- Marks the zero position of a robot joint. A sprung feeler on one link finds this mark on the other.
- The feeler's cartridge sits 80 mm from the casting face that carries the mark, and points straight at it. Drawn back, the feeler sticks out 38 mm; its tip is 4 mm across with a bevelled end.
- In normal running the mark passes the feeler without touching.
- The mark lies 185 to 296 mm from the joint's axis, and 0.1 mm of play there is already 0.02 to 0.03°.
- The casting offers a milled spot about 34 mm across.
- Load: a few newtons from the feeler. Dust and damp.
- Four joints have one, so 4,000 a year.

Of the 80 mm between the faces the feeler takes 38. A pin 41 tall leaves 1 mm, close enough to find the notch and clear in running.

The notch is a 90° vee, 2 deep and 4 wide at the top. The feeler's bevel settles on both flanks, so there is no play as there would be in a slot. The vee runs across the whole end, and the pin is pressed in with it pointing at the joint's axis. An error in radius then doesn't shift the zero.

The body is 14 across and stands on the milled face with its shoulder, which sets the height. A shank of 10.03, 14 long, is pressed into a reamed hole of 10, so nothing can work loose. Tempered 42CrMo4 keeps the flanks sharp. The pin is turned, the vee milled, the shank ground, and the whole blackened.

The part in build123d (millimetres):

```python
"""Notch pin."""

from functools import cache
from build123d import *

NOTCH_PIN = (14, 41)
NOTCH_SHANK = (10, 14)
NOTCH_DEPTH = 2


def near(z, x=0, y=0):
    return Plane((x, y, z), (1, 0, 0), (0, 0, 1))


def half_section(*points, rounded=(), radius=20):
    """A closed outline of (radius, z), to be revolved about Z."""
    with BuildSketch(Plane.XZ) as sketch:
        with BuildLine():
            Polyline(*points, close=True)
        make_face()
        for corner in rounded:
            fillet(sketch.vertices().sort_by_distance(corner)[0], radius)
    return sketch.sketch


def outline(points, radius=0, plane=Plane.XY):
    with BuildSketch(plane) as sketch:
        with BuildLine():
            Polyline(*points, close=True)
        make_face()
        if radius:
            fillet(sketch.vertices(), radius)
    return sketch.sketch


def stepped(start, *steps, edge=0.5, inside=False):
    """A turned wall as (radius, z) from steps of (diameter, end), chamfered at both ends."""
    wall, z = [], start
    for d, end in steps:
        wall += [(d / 2, z), (d / 2, end)]
        z = end
    (r0, z0), (r1, z1), lead = wall[0], wall[-1], edge if inside else -edge
    return [(r0 + lead, z0), (r0, z0 + edge), *wall[1:-1], (r1, z1 - edge), (r1 + lead, z1)]


def turned(outer, inner=None):
    return half_section(*outer, *reversed(inner or [(0, outer[0][1]), (0, outer[-1][1])]))


def notch(plane):
    """Cuts a zeroing notch of 90 degrees along a plane's x, in the part that is being built."""
    vee = [(0, -NOTCH_DEPTH), (2 * NOTCH_DEPTH, NOTCH_DEPTH), (-2 * NOTCH_DEPTH, NOTCH_DEPTH)]
    extrude(outline(vee, 0, Plane(plane.origin, plane.y_dir, plane.x_dir)), 20, both=True, mode=Mode.SUBTRACT)


NOTCH_PIN_WALL = stepped(-NOTCH_SHANK[1], (NOTCH_SHANK[0] + 0.03, 0), NOTCH_PIN, edge=1)


@cache
def make_notch_pin():
    """Pressed in with its notch pointing at the joint's axis."""
    with BuildPart() as pin:
        revolve(turned(NOTCH_PIN_WALL), Axis.Z)
        notch(near(NOTCH_PIN[1]))
    return pin.part


result = make_notch_pin()
```
